Rented quadcopters of 1.7 kg land roughly in grass and gravel, and the end of each arm needs a guard against knocks. With the motor's axis as datum and u pointing outward, the arm's end is 7.5 mm thick and has two prongs, with tips of 2.7 mm radius about points 27 mm out at ±45°. Two bars, 10 and 7.5 mm wide, enter from inboard at 19.3° either side of u. Under the arms lies a plate 19.6 mm square and 1.5 mm thick, its sides along and across u. Four M3 screws at ±45° and ±135° on a 19 mm circle come up from below, each through a metal spacer of 4.5 x 2 mm that must carry the clamping force. Their button heads, 5.7 mm wide and 1.65 mm high, bear on the spacers from below. On top of the arms the motor's lobes reach 12.6 mm out in the screws' directions. The craft works from -10 to 40 °C, and 8,000 guards are needed a year.

TPU gives under a blow and springs back, and 8,000 a year pays for an injection mould. The shape is an open tray that follows the two prongs with a 1.5 mm wall and 0.1 mm of play. The inboard side is open for the bars. TPU clings to a mould, and upright walls would drag over their whole height on the way out: their faces have 1° of draft, opening toward the rim. The wall stays 1.5 mm thick, and the play grows from 0.1 mm at the sole to about 0.25 mm at the rim.

The sole is 6.15 mm thick. A recess takes the 1.5 mm plate, and 2.15 mm of TPU is left between it and the screw heads. The spacers are 2 mm long, so the screws squeeze the TPU by 0.15 mm and then tighten on metal. Holes of 4.4 mm grip the 4.5 mm spacers, which keeps them in place during assembly.

The heads lie in counterbores 6.5 mm wide and 2.5 mm deep, and the TPU reaches 1 mm below them. Under a flat sole without counterbores they would stand 1.5 mm proud, strike hard ground first and pass the blow through metal to the arm and the motor. So thick a sole cools slowly in the mould and may sink a little, which does no harm on a foot.

At 14.5 mm high, the wall stands 0.85 mm above the arms and covers their edges. Inboard it drops to 13.2 mm, just below the arms' top, so that the motor's lobes pass over it. The lower rim has a 0.4 mm chamfer.

The part in FreeCAD (millimetres):

```python
"""Guard foot."""

import math
import FreeCAD as App
import Part
from FreeCAD import Vector

BUTTON_HEAD = 1.65
JOINT_PLATE_T, JOINT_PLATE_W, JOINT_PLATE_R = 1.5, 19.6, 3
SPACER_D, SPACER_L, SPACER_GRIP, TPU_SQUEEZE = 4.5, 2, 0.1, 0.15  # wherever an M3 screw passes through TPU, it tightens on a spacer
HEAD_BORE_D, HEAD_BORE_H = 6.5, 2.5  # the sole reaches 1 mm below the screw heads, and meets hard ground before them
Z_FOOT = BUTTON_HEAD - TPU_SQUEEZE - HEAD_BORE_H
Z_STRUT = BUTTON_HEAD + SPACER_L + JOINT_PLATE_T
MOTOR_PCD = 19
PRONG_R, FOOT_TIP_R, FOOT_NOTCH, FOOT_WAIST, FOOT_LOBE, FOOT_HEEL = 27, 4.3, 11.6, (-1.3, 10.3), 11.7, -12.3
FOOT_WALL = 1.5
FOOT_H = 14.5
FOOT_DRAFT = 1  # degrees; the walls open toward the rim, to leave the mould
FOOT_MOUTH = [(-8, 8.2), (-14, 10.3)]
FOOT_CHAMFER, FOOT_STEP = 0.4, (-4.4, 13.2)  # inboard of this u the wall is only so high, and the motor's lobes pass over it
BASE_D = 25.2


def polar(radius, degrees):
    return radius * math.cos(math.radians(degrees)), radius * math.sin(math.radians(degrees))


def turned(vector, degrees):
    return App.Rotation(Vector(0, 0, 1), degrees).multVec(vector)


def rounded(points, radius=0):
    """A flat closed wire through corners (x, y), each rounded by its own radius or by the common one."""
    corners = []
    for before, at, after in zip([points[-1], *points], points, [*points[1:], points[0]]):
        p, r = Vector(*at[:2]), at[2] if len(at) > 2 else radius
        if not r:
            corners.append((p,))
            continue
        a, b = (Vector(*before[:2]) - p).normalize(), (Vector(*after[:2]) - p).normalize()
        half = a.getAngle(b) / 2
        reach = r / math.tan(half)
        corners.append((p + a * reach, p + (a + b).normalize() * (r / math.sin(half) - r), p + b * reach))
    edges = []
    for this, following in zip(corners, [*corners[1:], corners[0]]):
        if len(this) == 3:
            edges.append(Part.Arc(*this).toShape())
        edges.append(Part.LineSegment(this[-1], following[0]).toShape())
    return Part.Wire(edges)


MOTOR_HOLES = [polar(MOTOR_PCD / 2, 45 + 90 * k) for k in range(4)]


def pad_outline(inset):
    """The two-pronged outline of a guard foot, drawn in by inset; x runs outward from the motor's axis."""
    centre, tip_r = Vector(*polar(PRONG_R, 45)), FOOT_TIP_R - inset

    def flank(start, hand):
        way = centre - Vector(*start)
        angle = math.degrees(math.asin(FOOT_TIP_R / way.Length))
        along = turned(way.normalize(), hand * angle)
        return centre + turned(along, hand * 90) * tip_r, along

    def meet(line, other):
        (p, a), (q, b) = line, other
        point = p + a * ((q - p).cross(b).z / a.cross(b).z)
        return point.x, point.y

    inner, outer = flank((FOOT_NOTCH, 0), -1), flank(FOOT_WAIST, 1)
    axis, lobe = (Vector(), Vector(1, 0, 0)), (Vector(0, FOOT_LOBE - inset, 0), Vector(1, 0, 0))
    half = [(*meet(inner, axis), 0.6 + inset), (*meet(inner, outer), tip_r), (*meet(outer, lobe), 3 + inset), (FOOT_HEEL + inset, FOOT_LOBE - inset, 4 - inset)]
    return rounded([*half, *[(u, -v, r) for u, v, r in reversed(half[1:])]])


sole, (step_u, step_z) = Z_STRUT - Z_FOOT, FOOT_STEP


def drafted(inset, z):
    """The outline at height z: true to size at the top of the sole, and wider toward the rim by the draft."""
    return pad_outline(inset - (z - sole) * math.tan(math.radians(FOOT_DRAFT))).translated(Vector(0, 0, z))


def mouth_outline(height):
    """The struts' way in at a height above the sole, its sides moved apart by the draft."""
    (u0, v0), (u1, v1) = FOOT_MOUTH
    widen = height * math.tan(math.radians(FOOT_DRAFT)) * math.hypot(u1 - u0, v1 - v0) / abs(u1 - u0)
    side = [(u, v + widen) for u, v in FOOT_MOUTH]
    return rounded([*side, *[(u, -v) for u, v in reversed(side)]]).translated(Vector(0, 0, sole + height))


foot = Part.makeLoft([drafted(FOOT_CHAMFER, 0), drafted(0, FOOT_CHAMFER), drafted(0, FOOT_H)], True, True)  # the chamfer, then the wall
foot = foot.cut(Part.makeLoft([drafted(FOOT_WALL, sole), drafted(FOOT_WALL, sole + FOOT_H)], True, True))
foot = foot.cut(Part.makeLoft([mouth_outline(0), mouth_outline(FOOT_H)], True, True))  # the struts' way in
foot = foot.cut(Part.makeBox(BASE_D, BASE_D, FOOT_H, Vector(step_u - BASE_D, -BASE_D / 2, step_z)))

w = (JOINT_PLATE_W + 0.3) / 2
plate = Part.Face(rounded([(-w, -w), (w, -w), (w, w), (-w, w)], JOINT_PLATE_R))
plate = plate.translated(Vector(0, 0, sole - JOINT_PLATE_T))
foot = foot.cut(plate.extrude(Vector(0, 0, JOINT_PLATE_T)))

for x, y in MOTOR_HOLES:
    foot = foot.cut(Part.makeCylinder((SPACER_D - SPACER_GRIP) / 2, FOOT_H, Vector(x, y, 0)))
    foot = foot.cut(Part.makeCylinder(HEAD_BORE_D / 2, HEAD_BORE_H, Vector(x, y, 0)))  # for the screw heads

result = foot.removeSplitter()
Part.show(result)
```
